Design the link between the shoulder and elbow joints of a 12 kg robot arm.

Each joint offers a collar bored Ø128 H7 and 12.5 mm deep, Ø144 outside with its cover band. The two collars face each other on one centre line, with the bottoms of their bores 435.7 mm apart. Sixteen evenly spaced M5 screws with a threadlocking patch come in radially through each collar, 5.7 mm from the bottom, and reach 9.8 mm past the bore. A 4 mm pin stands 4.5 mm out of each bottom at 60 mm radius, midway between two screws, the two pins in line. A 1.5 mm sponge cord must fit in the corner of each bore.

Power and signal wires with their plugs run through the middle. The link sees 330 N m of bending and about 30 N m of twist in normal work, and up to 700 N m of either in an emergency stop. Every gram here loads the shoulder. The shop air carries coolant mist. We build 1,000 a year.

Bending and low mass both point to a large thin tube. I cast it in A356 round a core that leaves through both ends, and turn only the ends.

The tube is Ø110 with a 4.5 mm wall. Its section modulus is about 37,800 mm³, so the 700 N m stop gives 19 MPa in bending. Strength is no issue; the diameter is there for stiffness, and the wall is about what casts soundly over this length.

Each end flares over 30 mm to Ø144, flush with the joint's collar. The spigot is 13 mm long, so its end seats on the bottom of the bore and its shoulder stays 0.5 mm clear of the collar. The bore there is Ø108, which leaves a 10 mm wall: two diameters of thread for the M5 screws.

A 1.8 mm chamfer on the spigot's end makes the room for the sponge cord. The screw holes run through to the wires past this cord, so there the patch on the screws' threads has to keep the mist out. One reamed hole per end takes the pin and fixes the angle.

The model, in CadQuery:

```python
"""Upper arm."""

import cadquery as cq

SHOULDER_OFFSET = 181.65  # J1 to the upper arm's centre line
UPPER_ARM = 595  # J2 to J3
LEAD_IN = 0.5
SEAM_CHAMFER = 1.8
SEAM_SCREWS = 16
SEAM_GAP = 0.5  # between a collar's end and the next link

# J1, J2 and J3
mouth = 89
seam_r, collar = 72, 12.5
spigot_r, way_r, seam_screw, seam_screw_z = 64, 56, 5, 5.7
seam_play = 0.03  # a side, H7 on f7: a fifth of the screws' preload closes it, and the rest clamps 770 N m
dowel, dowel_length, dowel_r = 4, 10, 60
face = mouth + SEAM_GAP + collar  # origin to the output flange's face
port = SHOULDER_OFFSET - face  # origin to the port's seat

ARM_WALL = 4.5
UPPER_ARM_R, FLARE_LENGTH = 55, 30
UPPER_ARM_LENGTH = UPPER_ARM - 2 * port

arm_bore_r = way_r - 2
middle, inner = UPPER_ARM_LENGTH / 2, UPPER_ARM_R - ARM_WALL
shoulder = collar + SEAM_GAP
neck = shoulder + 3 + FLARE_LENGTH
r = spigot_r - seam_play

# Section of the upper arm: a tube that flares to a spigot at each end.
arm = (
    cq.Workplane("XZ")
    .moveTo(arm_bore_r, 0)
    .lineTo(r - SEAM_CHAMFER, 0)
    .lineTo(r, SEAM_CHAMFER)
    .lineTo(r, shoulder)
    .lineTo(seam_r, shoulder)
    .lineTo(seam_r, shoulder + 3)
    .bezier(
        [(seam_r, shoulder + 15), (UPPER_ARM_R, neck - 17), (UPPER_ARM_R, neck)],
        includeCurrent=True,
    )
    .lineTo(UPPER_ARM_R, middle)
    .lineTo(inner, middle)
    .lineTo(inner, neck - 4)
    .lineTo(arm_bore_r, neck - 13)
    .close()
    .revolve(360, (0, 0, 0), (0, 1, 0))
)
arm = arm.union(arm.mirror("XY", (0, 0, middle)))

# seam screws, drawn at the thread's diameter
screws = (
    cq.Workplane("YZ", origin=(arm_bore_r - 1, 0, 0))
    .pushPoints([(0, seam_screw_z), (0, UPPER_ARM_LENGTH - seam_screw_z)])
    .circle(seam_screw / 2)
    .extrude(spigot_r - arm_bore_r + 2)
)
for k in range(SEAM_SCREWS):
    arm = arm.cut(screws.rotate((0, 0, 0), (0, 0, 1), 360 * (k + 0.5) / SEAM_SCREWS))

# seam dowel: a reamed hole with its countersink and drilled end
lead = 0.4
hole_r, core, sink_r = dowel / 2, (dowel - 0.2) / 2, (dowel + 0.6) / 2
drilled = dowel_length / 2 + 1
seam_dowel = (
    cq.Workplane("XZ", origin=(dowel_r, 0, 0))
    .moveTo(0, -lead)
    .lineTo(sink_r + lead, -lead)
    .lineTo(hole_r, sink_r - hole_r)
    .lineTo(hole_r, drilled)
    .lineTo(core, drilled)
    .lineTo(0, drilled + 0.6 * core)
    .close()
    .revolve(360, (0, 0, 0), (0, 1, 0))
)
arm = arm.cut(seam_dowel).cut(seam_dowel.mirror("XY", (0, 0, middle)))

result = arm
```
